- Upright of a wheeled stand on which a leg exoskeleton hangs when not worn.
- Datum: centre of the foot, heights upward.
- Foot: stands on a 40 mm wide beam. One M8 screw comes up through the beam on the centre line and reaches 24 mm into the post.
- Rear face: M8 fixings on the centre line at 20 and 972 mm (angle brackets), 1,012 mm (a cross beam) and 1,081 mm (the screw that the device hangs on).
- The device's back pad leans on the rear face from 1,072 mm upward and needs at least 80 mm of backing.
- Load: 12 kg, centred within 100 mm of the post's axis, and a 45 N push at the top. A harder push tips the stand.
- One person lifts the stand, so mass counts.
- Indoors, dry. Five a year.

The post needs four fixings up its rear face and one in its foot, and it should be light. I saw it from 40 × 40 slotted profile in 6063-T6. Nuts in the 8 mm slot take the rear screws at any height, so that face needs no holes and the heights can be set at assembly.

The profile's core is already 6.8 mm, the tapping size for M8. I tap it 26.5 mm deep at the foot, two pitches beyond the screw's tip.

The length is 1,160 mm, which gives the pad 88 mm of backing. The section is about 727 mm², so the post weighs 727 × 1,160 × 2.7 / 10⁶ = 2.3 kg.

The bending moment is at most 12 × 9.81 × 0.1 + 45 × 1.16 = 64 N m. With a section modulus of roughly 5 cm³ that is about 13 MPa, so strength doesn't decide the size. The slots and the 40 mm beam do.

The model, in CadQuery:

```python
"""Post."""

import cadquery as cq

PITCH = {3: 0.5, 4: 0.7, 5: 0.8, 6: 1, 8: 1.25}  # ISO metric coarse
TAP_DRILL = {3: 2.5, 4: 3.3, 5: 4.2, 6: 5, 8: 6.8}
RUN_OUT = 2  # pitches of thread beyond a screw's tip, and of drilled hole beyond the thread
PLATE = 6  # under the beam; the foot's screw passes through it first
BEAM, BEAM_CORNER = 40, 2
SLOT, LIP, GROOVE = 8, 4.5, 12.2
GROOVE_WIDE, GROOVE_WALL = 20, 3.5
VOID, VOID_PITCH = 6, 30  # hollows in the corners
POST_L = 1160
POST_SCREW = 70  # up through the base into the post's core


def tap_depths(m, engaged):
    """Depth of the thread and of the drilled hole for a screw that goes in so far."""
    return engaged + RUN_OUT * PITCH[m], engaged + 2 * RUN_OUT * PITCH[m]


def beam(length):
    half, floor = BEAM / 2, BEAM / 2 - GROOVE
    wall = half - LIP - GROOVE_WALL
    flank = [(SLOT / 2, half), (SLOT / 2, half - LIP), (GROOVE_WIDE / 2, half - LIP), (GROOVE_WIDE / 2, wall),
             (GROOVE_WIDE / 2 - wall + floor, floor)]
    groove = (
        cq.Workplane("XY")
        .polyline(flank + [(-x, y) for x, y in reversed(flank)])
        .close()
        .extrude(length)
    )
    voids = (
        cq.Workplane("XY")
        .rarray(VOID_PITCH, VOID_PITCH, 2, 2)
        .rect(VOID, VOID)
        .extrude(length)
    )
    body = cq.Workplane("XY").rect(BEAM, BEAM).extrude(length).edges("|Z").fillet(BEAM_CORNER)
    for angle in (0, 90, 180, 270):
        body = body.cut(groove.rotate((0, 0, 0), (0, 0, 1), angle))
    return body.cut(voids).cut(cq.Workplane("XY").circle(TAP_DRILL[8] / 2).extrude(length))


core_thread = (
    cq.Workplane("XY")
    .circle(8 / 2)
    .extrude(tap_depths(8, POST_SCREW - PLATE - BEAM)[0])
)
post = beam(POST_L).cut(core_thread)  # M8 in the core

result = post
```
